Design the fixed base of a turning pet camera. Datum: pan axis and table top; X right, Y rear, mm.

- The body (10 N) turns ±135° on twelve 5 mm balls, radius 41.5, centres at 14.8. Their cage needs the space above 12.9.
- The body's skirt ends at 4.5, inside radius 59.8. Its floor's underside turns at 18.6, and the shell screws' heads hang from it to 16.2.
- A fixed gear seats at 13 on three 2.9 screws, radius 15.5, at 30, 150 and 270°; its locating holes are 4.7.
- A pinion orbits at radius 28.8, lower end at 12.8. It must not slip off its shaft.
- Stop lugs hang to 12.6 at radii 49 to 55.3; meet them 5.0 either side of +X.
- A home switch's slot spans radii 27.5 to 32.5, open below at 13.4; block it at +X.
- Socket board: seat 7.5, 2.2 screws at (±6.9, -1.5), pairing switch at (-5.6, -7.2). Socket mouth at Y 12.5, height 5.9. Plug 12.35 x 6.5 x 30, cord 3.5.
- Shell screws are driven from below at (±29.5, ±42.2); feet go there too.

200,000 a year.

Everything here stacks along one axis, so I make it a single ABS moulding that opens up and down. The plug trough and the socket's opening face downward, and no slide is needed. Where the trough's side walls close off the race's core, the outer face of each leans 1° away from the trough as it rises, because that core draws downward. With the upper mould half's draft these faces would lean the other way, and catch the core by 0.1 mm between 3.8 and 9.9 mm.

The plate is 3 mm thick. The race is a ring 6.6 mm wide rising to 12.9 mm, cored from below so that it doesn't sink, with a groove for the balls. A lip up to 9 mm stands inside the skirt and keeps crumbs out of the race. A thin ring under the pinion's orbit ends at 12.3 mm, so the pinion can drop only 0.5 mm.

The stop is two 2.2 mm cheeks joined by a web. The home flag stands at +X, where the pinion, mounted opposite, never comes.

The trough is 13.8 mm wide and widens to 32 mm for finger and thumb. A 3.3 mm notch grips the 3.5 mm cord and keeps it under the skirt. The 6.6 mm driver holes also take the feet's stems.

The part in build123d (millimetres):

```python
"""Base."""

import math
from build123d import *

DRAFT = 1
FINE_DRAFT = 0.6  # on faces that fit or run
SHUT_OFF = 3  # lean of an open end, where the mould's halves shut on each other
ROOT = 1
SMALL, LARGE = 2.2, 2.9  # thread-forming screws
PILOT = {SMALL: 1.75, LARGE: 2.3}
BOSS = {SMALL: 4.8, LARGE: 6.4}
SPIGOT = 4.6
LEAD_IN = 0.4
LAND = 3
PLAY = 0.1
SKIRT_R, SKIRT_Z = 62.8, 4.5  # 125 across once the edge is rounded
WAIST_R = 43.7
WAIST_Z = 162
RIM_R, RIM_Z = 54.3, 215
PORT_Z = 72
LAUNCH = 30
BASE_R, BASE_Z, BASE_EDGE, BASE_TOP, LIP_TOP = 60, 0.8, 2.5, 3.8, 9
RACE_R = 41.5
RACE_W = 6.6
BALL_D = 5
BALL_Z = 14.8
RACE_GAP = 3.8
FOOT_R, FOOT_ANGLE, FOOT_D, FOOT_HOLE, FOOT_H, FOOT_TOP = 51.5, 55, 10.4, 6.6, 1.6, 6.5  # feet plug the screwdriver holes
TROUGH_W, TROUGH_Y, TROUGH_L, TROUGH_TOP, TROUGH_END, USB_Z = 13.4, 12.5, 43, 9.4, 1.1, 5.9  # takes a USB-C plug's 12.35 x 6.5 overmould, up to 30 long
WELL_W, WELL_Y, WELL_CORNER = 32, (16, 31), 5  # room for finger and thumb beside the plug
RESET_AT, RESET_HOLE = (5.6, -7.2), 1.6  # the pairing switch on the USB board, and its pin hole
CORD_GRIP, CORD_TOP = 3.3, 3.7  # a notch that grips the 3.5 cord and keeps it under the turning skirt
USB_W = 8.94
USB_H = 3.2
PAN_MODULE, PAN_TEETH, PAN_PINION_TEETH = 0.8, 54, 18
GEAR_Z = 13
GEAR_SCREW_R = 15.5
FLOOR_Z = 18.6
STOP_R, STOP_W, STOP_T, STOP_Z = (49, 56.5), 10, 2.2, (12.6, 15.6)
BASE_RIB, BASE_RIB_TOP, BASE_ROOT, KEEPER_TOP = 2, 9.5, 0.8, 12.3
HOME_R, FLAG_T = 30, 1.5
DIFFUSER_END = 30
CAM_AT = (22, 93)
FLAG_R = 12.8
MAIN_SCREWS = [(x, z) for z in (163.5, 177.5) for x in (-22, 22)]


def polar(radius, angle, about=(0, 0)):
    return about[0] + radius * math.cos(math.radians(angle)), about[1] + radius * math.sin(math.radians(angle))


def swung(point, angle, about=(0, 0)):
    """A point of a lever's own frame, with the lever turned by angle on a pivot at about."""
    return polar(math.hypot(*point), math.degrees(math.atan2(point[1], point[0])) + angle, about)


def slope(angle):
    return math.tan(math.radians(angle))


def skin_r(z):
    """The body's outer radius on its two cones."""
    r, end = (SKIRT_R, SKIRT_Z) if z < WAIST_Z else (RIM_R, RIM_Z)
    return WAIST_R + (r - WAIST_R) * (z - WAIST_Z) / (end - WAIST_Z)


def launch_line(along, above=0):
    """A point of the toss frame, so far in from the port and so far above the line of flight."""
    return swung((along, above), -LAUNCH, (-skin_r(PORT_Z), PORT_Z))


def centres(stage):
    return stage[0] * (stage[1] + stage[2]) / 2


WINDOW_AT = launch_line(DIFFUSER_END - 4)
PINION_AT = (-centres((PAN_MODULE, PAN_PINION_TEETH, PAN_TEETH)), 0)
FEET = [polar(FOOT_R, a) for a in (-FOOT_ANGLE, 180 + FOOT_ANGLE, FOOT_ANGLE, 180 - FOOT_ANGLE)]  # the front pair first
GEAR_SCREWS = [polar(GEAR_SCREW_R, a) for a in (30, 150, 270)]
BOARD_T = 1.2
BOARDS = {
    "USB board": (Plane((0, 0, USB_Z + USB_H / 2 + BOARD_T), x_dir=(-1, 0, 0), z_dir=(0, 0, -1)), (-9.8, -10.2, 9.8, TROUGH_Y - TROUGH_END - PLAY), [(-6.9, -1.5), (6.9, -1.5)]),
    "Pan board": (Plane((HOME_R, 0, 24.2)), (-11, -19, 21, 21), [(-7.5, 17.5), (17.5, -15.5)]),
    "Toss board": (Plane((-17.7, CAM_AT[0] - FLAG_R, CAM_AT[1]), x_dir=(0, -1, 0), z_dir=(-1, 0, 0)), (-26, -20, 12, 13), [(8.5, 9.5), (-22.5, -16.5)]),
    "Status board": (Plane((20.7, *WINDOW_AT), x_dir=(0, -1, 0), z_dir=(-1, 0, 0)), (-26, -6, 5, 22), [(-22, -2), (-15, 18)]),
    "Infrared board": (Plane((0, -34, 160.5), x_dir=(1, 0, 0), z_dir=(0, -1, 0)), (-15.5, -42, 15.5, 6), [(-12, -1), (12, -1)]),  # its long tail cools the emitters
    "Main board": (Plane((0, -23.5, 0), x_dir=(-1, 0, 0), z_dir=(0, 1, 0)), (-31.6, 143, 31.6, 190.4), MAIN_SCREWS),
}


def board_screws(name, frame=Plane.XY):
    """Where a board's screw holes lie in another frame."""
    plane, _, holes = BOARDS[name]
    return [tuple(frame.to_local_coords(plane.from_local_coords(hole)))[:2] for hole in holes]


def board_level(name, frame=Plane.XY, top=False):
    return frame.to_local_coords(BOARDS[name][0].from_local_coords((0, 0, BOARD_T * top))).Z


def outline(points):
    """A polygon; a third number rounds that corner."""
    clockwise = sum(a[0] * b[1] - a[1] * b[0] for a, b in zip(points, [*points[1:], points[0]])) < 0
    with BuildSketch(mode=Mode.PRIVATE) as sketch:
        Polygon(*[p[:2] for p in (points[::-1] if clockwise else points)], align=None)
        for x, y, radius in (p for p in points if len(p) == 3):
            fillet(sketch.vertices().sort_by_distance((x, y, 0))[0], radius)
    return sketch.face()


def strip(start, end, width):
    heading = math.degrees(math.atan2(end[1] - start[1], end[0] - start[0]))
    return outline([polar(width / 2, heading + side, point) for point, side in ((start, -90), (end, -90), (end, 90), (start, 90))])


def rectangle(x0, y0, x1, y1, radius=0):
    return outline([(*p, radius) if radius else p for p in ((x0, y0), (x1, y0), (x1, y1), (x0, y1))])


def prism(face, z0, z1, draft=DRAFT, mode=Mode.ADD, on=Plane.XY):
    """The face at z0, drawn to z1 and narrowing by the draft."""
    foot = Plane((0, 0, z0), z_dir=(0, 0, z1 - z0))
    solid = Solid.extrude(Pos(0, 0, z0) * face, (0, 0, z1 - z0))
    if draft:
        solid = solid.draft([side for side in solid.faces() if abs(side.normal_at().Z) < 0.5], foot, draft)
    add(on * solid, mode=mode)


def corners(part, inside=True):
    """The sharp inside corners of a part, or its sharp outside edges."""
    sides = {}
    for face in part.faces():
        for edge in face.edges():
            sides.setdefault(edge, []).append((edge, face.normal_at(edge @ 0.5)))
    pairs = [(*pair[0], pair[1][1]) for pair in sides.values() if len(pair) == 2]
    return ShapeList(edge for edge, left, right in pairs if left.get_angle(right) > 5 and (left.cross(right).dot(edge % 0.5) < 0) == inside)


def at_height(*levels):
    """Picks the edges that lie flat at one of these heights."""
    return lambda edge: any(all(abs((edge @ t).Z - z) < 0.001 for t in (0, 0.3, 1)) for z in levels)


def posts(places, d, z0, z1, draft=DRAFT, mode=Mode.ADD, on=Plane.XY):
    """Round posts, d across at z0 and narrowing toward z1."""
    h, axes = abs(z1 - z0), [Plane((*place, z0), z_dir=(0, 0, z1 - z0)) for place in places]
    add([on * (Solid.make_cone(d / 2, d / 2 - h * slope(draft), h, a) if draft else Solid.make_cylinder(d / 2, h, a)) for a in axes], mode=mode)


def holes(places, d, z0, z1, lead_in=LEAD_IN, on=Plane.XY):
    """Cored holes from z0 to z1, with a lead-in at z0; deep ones taper beyond their land."""
    knee = z0 + math.copysign(LAND, z1 - z0) if abs(z1 - z0) > LAND + 0.5 else z1
    posts(places, d, z0, knee, 0, Mode.SUBTRACT, on)
    if knee != z1:
        posts(places, d, knee, z1, DRAFT, Mode.SUBTRACT, on)
    if lead_in:
        posts(places, d + 2 * lead_in, z0, z0 + math.copysign(lead_in + 0.1, z1 - z0), 45, Mode.SUBTRACT, on)


def bosses(places, screw, z0, z1, depth, spigot=0, on=Plane.XY):
    """Screw bosses from z0 to z1 with their pilot holes."""
    way = math.copysign(1, z1 - z0)
    posts(places, BOSS[screw] + 2 * abs(z1 - z0) * slope(FINE_DRAFT), z0, z1, FINE_DRAFT, on=on)
    if spigot:
        posts(places, spigot, z1, z1 + way * 0.7, 5, on=on)
    holes(places, PILOT[screw], z1 + way * 0.7 * bool(spigot), z1 - way * depth, 0.2, on)


def turned(points, arc=360, mode=Mode.ADD, on=Plane.XY):
    """A section of (radius, height) points, revolved."""
    add(on * Solid.revolve(Plane.XZ * outline(points), arc, Axis.Z), mode=mode)


def race_groove(side):
    """The ball track above (1) or below (-1) the balls."""
    add(Solid.make_torus(RACE_R, BALL_D / 2 + 0.2, Plane.XY.offset(BALL_Z - side * 0.2)), mode=Mode.SUBTRACT)


def plug_trough():
    """Room for the USB-C plug and two fingers under the base, with the socket's mouth at one end and the cord's notch at the other."""
    mouth = USB_W / 2 + 0.6
    with BuildPart() as room:
        prism(rectangle(-TROUGH_W / 2 - 0.2, TROUGH_Y + PLAY, TROUGH_W / 2 + 0.2, TROUGH_Y + TROUGH_L), 0, TROUGH_TOP)
        prism(rectangle(-WELL_W / 2, WELL_Y[0], WELL_W / 2, WELL_Y[1], WELL_CORNER), 0, TROUGH_TOP)
        fillet(room.edges().filter_by(at_height(TROUGH_TOP)), ROOT)
        prism(rectangle(-mouth, TROUGH_Y - TROUGH_END - BASE_ROOT - 0.3, mouth, TROUGH_Y + 1), 0, USB_Z + USB_H / 2 + 0.2, SHUT_OFF)
        prism(rectangle(-CORD_GRIP / 2, TROUGH_Y + 1, CORD_GRIP / 2, BASE_R + 1), 0, CORD_TOP)
        prism(rectangle(-CORD_GRIP / 2 + PLAY, BASE_R - 2.3, CORD_GRIP / 2 - PLAY, BASE_R + 0.5), CORD_TOP, SKIRT_Z - 0.5)
    return room.part


top, inner, outer = BALL_Z - RACE_GAP / 2, RACE_R - RACE_W / 2, RACE_R + RACE_W / 2
keeper = -PINION_AT[0]
with BuildPart() as tunnel:
    prism(rectangle(-TROUGH_W / 2 - 2.3, TROUGH_Y - TROUGH_END, TROUGH_W / 2 + 2.3, BASE_R), BASE_TOP, TROUGH_TOP + 1.9)
    prism(rectangle(-WELL_W / 2 - 2, WELL_Y[0] - 2, WELL_W / 2 + 2, WELL_Y[1] + 2, WELL_CORNER), BASE_TOP, TROUGH_TOP + 1.9)
    posts([(0, 0)], 2 * (BASE_R - 2.5), BASE_TOP, top, mode=Mode.INTERSECT)
with BuildPart() as base:
    turned([(0, BASE_Z), (BASE_R, BASE_Z, BASE_EDGE), (BASE_R, BASE_Z + BASE_EDGE), (BASE_R - 0.1, SKIRT_Z - 0.6), (BASE_R - 2.2, SKIRT_Z - 0.6, BASE_ROOT),
            (BASE_R - 2.4, LIP_TOP), (BASE_R - 4, LIP_TOP), (BASE_R - 4.2, BASE_TOP), (0, BASE_TOP)])  # the lip keeps crumbs out
    turned([(inner - 0.2, BASE_TOP), (outer + 0.2, BASE_TOP), (outer, top, 0.5), (inner, top, 0.5)])  # lower race
    turned([(inner + 1.7, BASE_Z), (outer - 1.7, BASE_Z), (outer - 1.9, top - 3, 0.6), (inner + 1.9, top - 3, 0.6)], mode=Mode.SUBTRACT)
    add(tunnel.part)
    prism(rectangle(-TROUGH_W / 2 - 2.5, inner, TROUGH_W / 2 + 2.5, outer - 1.2), top - 2.5, BASE_Z)  # closes the race's core at the trough, with draft for a core that draws downward
    race_groove(-1)
    for y in (-STOP_W / 2 - PLAY, STOP_W / 2 + PLAY - STOP_T):  # the pan stop: two cheeks and a web
        prism(rectangle(STOP_R[0], y, STOP_R[1], y + STOP_T), BASE_TOP, STOP_Z[1], FINE_DRAFT)
    prism(strip(*[(sum(STOP_R) / 2, side * (STOP_W / 2 - 1)) for side in (-1, 1)], STOP_T), BASE_TOP, STOP_Z[1], FINE_DRAFT)
    turned([(keeper - 1.1, BASE_TOP), (keeper + 1.1, BASE_TOP), (keeper + 0.9, KEEPER_TOP), (keeper - 0.9, KEEPER_TOP)])  # keeps the pan pinion on its shaft
    for angle in range(30, 360, 60):  # ribs out to the race, three of them from the gear's bosses
        if angle != 90:
            prism(strip(polar(GEAR_SCREW_R + 2, angle), polar(inner + 1, angle), BASE_RIB), BASE_TOP, BASE_RIB_TOP)
    prism(rectangle(HOME_R - FLAG_T / 2 - 0.2, -2.5, HOME_R + FLAG_T / 2 + 0.2, 2.5), BASE_TOP, FLOOR_Z - 0.8)  # home flag
    bosses(board_screws("USB board"), SMALL, BASE_TOP, board_level("USB board", top=True), 5.8)
    fillet(corners(base.part).filter_by(at_height(BASE_TOP)), BASE_ROOT)
    bosses(GEAR_SCREWS, LARGE, BASE_TOP, GEAR_Z, GEAR_Z - BASE_TOP + 0.8, SPIGOT)
    posts(FEET, FOOT_D, BASE_TOP, FOOT_TOP)
    posts(FEET, FOOT_D + 0.4, BASE_Z, FOOT_H, 5, Mode.SUBTRACT)
    holes(FEET, FOOT_HOLE, FOOT_H, FOOT_TOP)
    add(plug_trough(), mode=Mode.SUBTRACT)
    holes([(-RESET_AT[0], RESET_AT[1])], RESET_HOLE, BASE_Z, BASE_TOP)

result = base.part
```
